A telecom power unit of about 40 kg hangs in a 19-inch cabinet by one of these pieces at each side, 4,000 a year. The unit is a stack of three steel cases, 440 mm wide and 396.7 mm high, which the piece must also hold together. Measured from mid-height of the stack and its front plane, each case side has four M4 threads, 12 and 27 mm behind the front and 55 mm above and below the case's centre; the centres lie at 0 and ±133.35 mm. The cabinet has M6 fixings 465.1 mm apart across the unit, at heights of ±60.3 and ±161.9 mm. Its opening is 450 mm wide, its fixing width 482.6 mm and its height 400.05 mm. The unit's centre of mass is taken as 180 mm behind the fixings, with no support at the rear. The piece is visible from the front.

One angle does both jobs: a 34 mm leg along the cases and a flange reaching 21.3 mm outward to the cabinet. It is 396 mm long, so twelve screws tie all three cases to it.

Only 5 mm is free beside the case. A 2 mm leg with 3.1 mm pan heads would need 5.1, so the screws are countersunk. Their countersinks are 1.45 mm deep, which rules out 1.2 mm sheet and leads to 2 mm steel.

Each side carries 196 N at 180 mm, or 35 N·m. Over the 324 mm between the outer fixings that is 109 N. It acts 10.5 mm from the leg, and on a 30 mm strip of flange it gives about 57 MPa.

Slots of 9 × 7 mm leave an M6 screw 1.5 mm of sideways play each way. The blank is laser cut, folded, countersunk in a jig and powder coated, with the earthing faces masked.

CAD program (FreeCAD, mm):

```python
"""Ear. The cases' front plane lies at X = 360; Y runs along the height from the middle of the stack, and Z outward from the cases' side."""

import math

import FreeCAD as App
import Part
from FreeCAD import Vector

THICK = 2
BREAK = 0.2
U, DEPTH, HALF, TIER = 44.45, 360, 220, 130
TIERS = [TIER / 2 + 3 * U * i for i in range(3)]
SHELF_Z = TIERS[1]
EDGE_V = 55
EAR_X = (333, 348)
FLUSH = {4: (7.5, 4.6)}  # flush screws for thin sheet: head, clearance hole
EAR_L, EAR_H, EAR_R = 34, 396, 3
RACK_W, RACK_PITCH, RACK_SLOT, RACK_V = 482.6, 465.1, (9, 7), (-161.9, -60.3, 60.3, 161.9)  # IEC 60297, 9U
EAR_V = [z - SHELF_Z + s * EDGE_V for z in TIERS for s in (-1, 1)]
EAR_HOLES = [(x, v) for x in EAR_X for v in EAR_V]

top = RACK_W / 2 - HALF
bend = 2 * THICK  # outside radius of the fold


def profile_point(x, z):
    return Vector(x, -EAR_H / 2, z)


def fold_arc(start, radius, end):
    """Arc of the fold from start to end, about the fold's axis."""
    d = radius * math.sqrt(0.5)
    return Part.Arc(start, profile_point(DEPTH - bend + d, bend - d), end).toShape()


# Folded sheet
p = [
    profile_point(DEPTH - EAR_L, 0),
    profile_point(DEPTH - bend, 0),
    profile_point(DEPTH, bend),
    profile_point(DEPTH, top),
    profile_point(DEPTH - THICK, top),
    profile_point(DEPTH - THICK, bend),
    profile_point(DEPTH - bend, THICK),
    profile_point(DEPTH - EAR_L, THICK),
]
profile = Part.Wire([
    Part.LineSegment(p[0], p[1]).toShape(),
    fold_arc(p[1], bend, p[2]),
    Part.LineSegment(p[2], p[3]).toShape(),
    Part.LineSegment(p[3], p[4]).toShape(),
    Part.LineSegment(p[4], p[5]).toShape(),
    fold_arc(p[5], bend - THICK, p[6]),
    Part.LineSegment(p[6], p[7]).toShape(),
    Part.LineSegment(p[7], p[0]).toShape(),
])
ear = Part.Face(profile).extrude(Vector(0, EAR_H, 0))

# Only the four corner edges are as long as the sheet is thick
corners = [e for e in ear.Edges if abs(e.Length - THICK) < 1e-6]
ear = ear.makeFillet(EAR_R, corners)

# Rack slots
slot_z = RACK_PITCH / 2 - HALF
r = RACK_SLOT[1] / 2
s = (RACK_SLOT[0] - RACK_SLOT[1]) / 2  # from the slot's middle to its arc centres
slots = []
for v in RACK_V:
    a = Vector(DEPTH, v - r, slot_z - s)
    b = Vector(DEPTH, v - r, slot_z + s)
    c = Vector(DEPTH, v + r, slot_z + s)
    d = Vector(DEPTH, v + r, slot_z - s)
    outline = Part.Wire([
        Part.LineSegment(a, b).toShape(),
        Part.Arc(b, Vector(DEPTH, v, slot_z + s + r), c).toShape(),
        Part.LineSegment(c, d).toShape(),
        Part.Arc(d, Vector(DEPTH, v, slot_z - s - r), a).toShape(),
    ])
    slots.append(Part.Face(outline).extrude(Vector(-THICK, 0, 0)))
ear = ear.cut(slots)

# Break the edges of the outline and the slots; the arcs carry the chamfer along their tangent edges
arcs = [e for e in ear.Edges if isinstance(e.Curve, Part.Circle)]
ear = ear.makeChamfer(BREAK, arcs)

# Countersunk screw holes
head, clearance = FLUSH[4]
sink = (head - clearance) / 2  # depth of a 90 degree countersink
holes = []
for x, v in EAR_HOLES:
    holes.append(Part.makeCylinder(clearance / 2, THICK - sink, Vector(x, v, 0)))
    holes.append(Part.makeCone(clearance / 2, head / 2, sink, Vector(x, v, THICK - sink)))
ear = ear.cut(holes)

result = ear
Part.show(result)
```
